- Gives the three door hinges of a large upright freezer their hold in the cabinet's 1 mm steel side wall. It lies inside that wall and is foamed in for good.
- Datum: the cabinet's front plane and lower edge.
- Hinge screws: M8 × 20, 17 mm behind the front, at heights of 117, 157, 677, 717, 1,237 and 1,277 mm. Each passes a 1.6 mm washer, a 7 mm hinge leaf and the wall. The leaves have play for adjustment.
- Room: from the wall's front flange, 1 mm thick, to a vacuum panel 85 mm behind the front; in height from 21 to 1,430 mm, between the flanges of floor and top.
- Load: the door weighs about 40 kg, with its centre 585 mm from the pins. Swung right round, it pulls the top hinge off the wall with 200 N. The pin is 42 mm in front of the screws, and the leaf bears 10 mm behind them.
- Quantity: 3,000 a year.

A 1 mm wall can't hold a thread, and nothing behind it can be reached after foaming, so the threads have to be in solid metal.

- **Stock:** S235 flat bar, 25 × 12 mm, sawn to 1,380 mm, drilled, tapped and zinc-plated. It needs no tooling.
- **One bar for three hinges:** all six threads are drilled in one piece, so their spacing can't drift when the cabinet is foamed. The bar also spreads the door's pull along the wall.
- **Thickness:** the screw has 20 − 1.6 − 7 − 1 = 10.4 mm left for the thread. In 12 mm all of it is used, and the tip stays inside the bar.
- **Load on a screw:** the leaf prises, so each of the top pair takes about 520 N (200 × 52 / 10 / 2), little for an M8.
- **Width:** 25 mm leaves 8.5 mm of steel beside each thread.
- **Length:** the bar ends short of the flanges of floor and top, so it lies flat on the wall.
- **Foam in the threads:** the six holes run right through, and with open backs the foam would fill them from behind and come out through the wall. So aluminium tape, 25 mm wide, shuts them after plating: a 70 mm piece over each hinge's two holes, which reaches 11 mm past them. The screws end 1.6 mm short of it. In front, the bar is glued to the wall before the cabinet is foamed, so no foam creeps in there.

The part in CadQuery (millimetres):

```python
"""Hinge bar.

The origin is the bar's middle, on the face that lies against the wall: 17 mm behind the cabinet's front
and 730 mm above its lower edge. x points to the front, y up and z into the cabinet.
"""

import cadquery as cq

HINGE_ZS = (700, 1260, 1820)
LEAF_L = 64
BUSH_FLANGE = 2
TAP_PITCH, TAP_W, HINGE_BAR_T, HINGE_BAR_L = 40, 25, 12, 1380  # spacing of a hinge's two threads; the bar's width, thickness and length
TAPS = (-TAP_PITCH / 2, TAP_PITCH / 2)
HINGE_SCREWS = [(0, z - (LEAF_L + BUSH_FLANGE) / 2 + tap - HINGE_ZS[1]) for z in HINGE_ZS for tap in TAPS]

result = (
    cq.Workplane("XY")
    .box(TAP_W, HINGE_BAR_L, HINGE_BAR_T, centered=(True, True, False))
    .faces(">Z")
    .workplane(origin=(0, 0, 0))
    .pushPoints(HINGE_SCREWS)
    .hole(8)  # M8, right through; the backs are taped shut before foaming
)
```
